Please design the cover that closes the middle of the robot's body from above, over the wiring. Technicians open it often, with the conveyor deck still in place above.

Datum: floor under the robot's centre, x forward, y left.

- Body shells in front and behind end at x ±98, their tops at about z 256.
- Side covers begin at y ±233.5, their tops at z 256.
- Seats: a flange on each side, top face at z 254.5, with an M4 thread at (0, ±222).
- Posts beyond the side seams leave 196 mm between them in x. The cover is lifted and drawn out sideways through that gap.
- Cables cross below x ±95 with their tops at z 233, and run up to z 247 nearer the middle.

It carries nothing, but somebody will lean a hand on it: take 100 N in the middle. Indoor use, 300 a year.

A hand in the middle decides the shape. The screws are 444 mm apart, and a flat 1.5 mm steel sheet would sag 16 mm under 100 N, onto the cables. Folding a 20 mm lip down along both long edges cuts that to about 1 mm, nearly all of it in the sheet between the lips.

The lips end at z 236, 3 mm above the cables that cross under them. They also hide the inside where the cover meets the shells.

At 193 mm wide the cover leaves 1.5 mm to each shell and passes between the posts. It is 465 mm long, 1 mm short of each side cover. The sheet's thickness brings its top from the seats at 254.5 to 256, level with the side covers.

Two M4 screws through 5.5 mm holes are enough, and quick to undo. DC01 folds cleanly and is powder-coated.

The model, in build123d:

```python
"""Top cover."""

from build123d import *

UP = (0, 0, 1)
DOWN = (0, 0, -1)
BOTH = (1, -1)
ON_BASE = (Align.CENTER, Align.CENTER, Align.MIN)
CLEAR = {3: 3.4, 4: 4.5, 5: 5.5, 6: 6.6, 8: 9}  # clearance holes, ISO 273 medium
SKIN_T = 1.5
BODY_TOP = 256
SHELL_X = 98  # the shells' open ends
SEAM = 1.5
COVER_HALF, COVER_SEAM_Y, COVER_SCREW_Y = SHELL_X - SEAM, 233, 222
COVER_LIP = 20


def on(point, out=UP):
    """The place whose z axis points out of a face at that point."""
    return Plane(origin=point, z_dir=out).location


def drill(points, way, d, depth):
    """Holes that start at the points and run that way."""
    with Locations(*[on(p, way) for p in points]):
        Cylinder(d / 2, depth, align=ON_BASE, mode=Mode.SUBTRACT)


def folded(plane, line, t, r):
    """The section of a bent sheet: one face follows line, the metal lies on its left, r is the inside radius of each bend."""
    points = [Vector(p) for p in line]
    lefts = [Vector(0, 0, 1).cross(b - a).normalized() for a, b in zip(points, points[1:])]
    others = [p + (a + b) * (t / (1 + a.dot(b))) for p, a, b in zip(points, [lefts[0], *lefts], [*lefts, lefts[-1]])]
    with BuildSketch(plane) as sketch:
        Polygon(*[(p.X, p.Y) for p in (*points, *reversed(others))], align=None)
        for k, radius in enumerate(r if isinstance(r, tuple) else [r] * (len(points) - 2), 1):
            outer, inner = (points[k], others[k]) if lefts[k - 1].cross(lefts[k]).Z > 0 else (others[k], points[k])
            fillet(sketch.vertices().sort_by_distance(outer)[0], radius + t)
            fillet(sketch.vertices().sort_by_distance(inner)[0], radius)
    return sketch.sketch


low = BODY_TOP - COVER_LIP
with BuildPart() as cover:
    extrude(folded(Plane.XZ, [(COVER_HALF, low), (COVER_HALF, BODY_TOP), (-COVER_HALF, BODY_TOP), (-COVER_HALF, low)], SKIN_T, SKIN_T), amount=COVER_SEAM_Y - 0.5, both=True)
    drill([(0, s * COVER_SCREW_Y, BODY_TOP) for s in BOTH], DOWN, CLEAR[5], SKIN_T)

result = cover.part
```
